We need the right front corner of the column's welded outdoor shell (IP54). Datum: x from the cabinet's middle, y back from the front frame, z from the ground.

- Floor z 100, roof z 1,848; outer side x 357.
- Front opening ends at x 314; its collar stands on y 0 at x 317 to 320.
- Side frame lies at x 332, its opening starts at y 70; collar at y 64 to 67. The side door starts at y 54.
- Door cams grip behind the side frame up to y 59, about 105 N each.
- Outer side: handle 28 wide at y 27, z 998, with a 16 mm neck and M4 screws 16 above and 92 below; cable hook 42 wide at y 25, M6 screws at z 761 and 791, 60 N acting 65 mm out.
- Inside: three 16 mm lock guides, y 19, z 420, 1,160 and 1,560.
- Crane, two eye bolts carrying: 345 x 9.81 / 2 = 1,690 N.

1,000 a year.

One sheet can form one side of each door frame and the corner between them, so no seam runs down the corner. The post is 2 mm stainless 304, laser cut, folded three times and powder coated after the shell is welded.

From the front opening it runs 43 mm across the front, 50 along the side, 25 inward to make the side door's rebate, and 20 back to the side opening. The last strip carries the collar and gives the cams 70 - 59 = 11 mm to grip.

The cable hook sets the 50 mm side. With outside bend radii of 4, 50 - 8 = 42 mm stays flat, exactly the hook's width. The 28 mm handle fits there too.

The holes are 16.2 for the handle's neck, 4.5 for its screws and 6.6 for the hook's. The lock guides are welded inside and need none.

Beside the handle's neck about 264 - 16.2 x 2 = 232 mm² remain, so a crane pull of 1,690 N gives 1,690 / 232 = 7.3 N/mm².

The model, in build123d:

```python
"""Right front post."""

from build123d import *

X, Y, Z = Vector(1, 0, 0), Vector(0, 1, 0), Vector(0, 0, 1)
BOTH = (-1, 1)
CUT = Mode.SUBTRACT
HEIGHT = 1850
HALF = 357
SKIN = 2
THICK = 3
REBATE = 25  # from a door's outer face to the frame
POST = 50
FRAME_X = HALF - REBATE
PLINTH = 97
FLOOR = PLINTH + THICK
FRONT_OPEN_X = (-314, 314)
SIDE_OPEN_Y = (70, 398)
DOOR_LOCK_Z = 998
DOOR_LOCK_Y = 27
HOOK_Z = 716
HOOK_T = 2.5


def at(point, way=Z, across=None):
    """A place whose z points along way."""
    way = Vector(way)
    return Plane(point, across or (X if abs(way.X) < 1e-6 else Y if abs(way.Y) < 1e-6 else Z), way).location


def on(places, spots):
    """Each spot on each place."""
    return [place * spot for place in places for spot in spots]


def level(z):
    """Sketch in x and y, extrude upward."""
    return Plane.XY.offset(z)


def outline(points):
    """A polygon; a third number rounds that corner."""
    with BuildSketch() as sketch:
        Polygon(*[p[:2] for p in points], align=None)
        for p in points:
            if len(p) == 3:
                fillet(sketch.vertices().sort_by_distance((p[0], p[1], 0))[0], p[2])
    return sketch.sketch


def beside(points, gap):
    """The line that runs gap to the left of an open line."""
    points = [Vector(p) for p in points]
    lefts = [Z.cross((b - a).normalized()) for a, b in zip(points, points[1:])]
    moved = [p + (m + n) * (gap / (1 + m.dot(n))) for p, m, n in zip(points, lefts[:1] + lefts, lefts + lefts[-1:])]
    return [(p.X, p.Y) for p in moved]


def folded(points, t, radius=None):
    """Section of a bent sheet that lies to the left of the line; the inside radius is one thickness unless given."""
    radii = radius if isinstance(radius, list) else [radius or t] * (len(points) - 2)
    near, far = list(points), beside(points, t)
    for k, radius in enumerate(radii, 1):
        a, b, c = (Vector(p) for p in points[k - 1:k + 2])
        to_left = (b - a).cross(c - b).Z > 0
        near[k], far[k] = (*near[k], radius + t * to_left), (*far[k], radius + t * (not to_left))
    return outline(near + far[::-1])


def prism(plane, sketch, depth, mode=Mode.ADD, taper=0):
    extrude(plane * sketch, abs(depth), dir=plane.z_dir * (1 if depth > 0 else -1), taper=taper, mode=mode)


def drill(places, d, depth):
    """Holes that run from each place against its z, as a screw does."""
    with Locations(places):
        Cylinder(d / 2, depth, align=(Align.CENTER, Align.CENTER, Align.MAX), mode=CUT)


def on_side(s, y, z, x=HALF):
    return at((s * x, y, z), X * s, Y * s)


DOOR_LOCK = on_side(1, DOOR_LOCK_Y, DOOR_LOCK_Z)
LOCK_HOLES = [Pos(0, 16), Pos(0, -92)]
HOOKS = [on_side(s, POST / 2, HOOK_Z) for s in BOTH]
HOOK_HOLES = [Pos(0, up, HOOK_T) for up in (45, 75)]


def plain_front_post():
    with BuildPart() as post:
        line = [(FRONT_OPEN_X[1], 0), (HALF, 0), (HALF, POST), (FRAME_X, POST), (FRAME_X, SIDE_OPEN_Y[0])]
        prism(level(FLOOR), folded(line, SKIN), HEIGHT - SKIN - FLOOR)
        drill(on(HOOKS, HOOK_HOLES), 6.6, 10)
    return post.part


def lock_holes(place, t):
    drill([place], 16.2, t)
    drill(on([place], LOCK_HOLES), 4.5, t)


with BuildPart() as post:
    add(plain_front_post())
    lock_holes(DOOR_LOCK, SKIN)

result = post.part
```
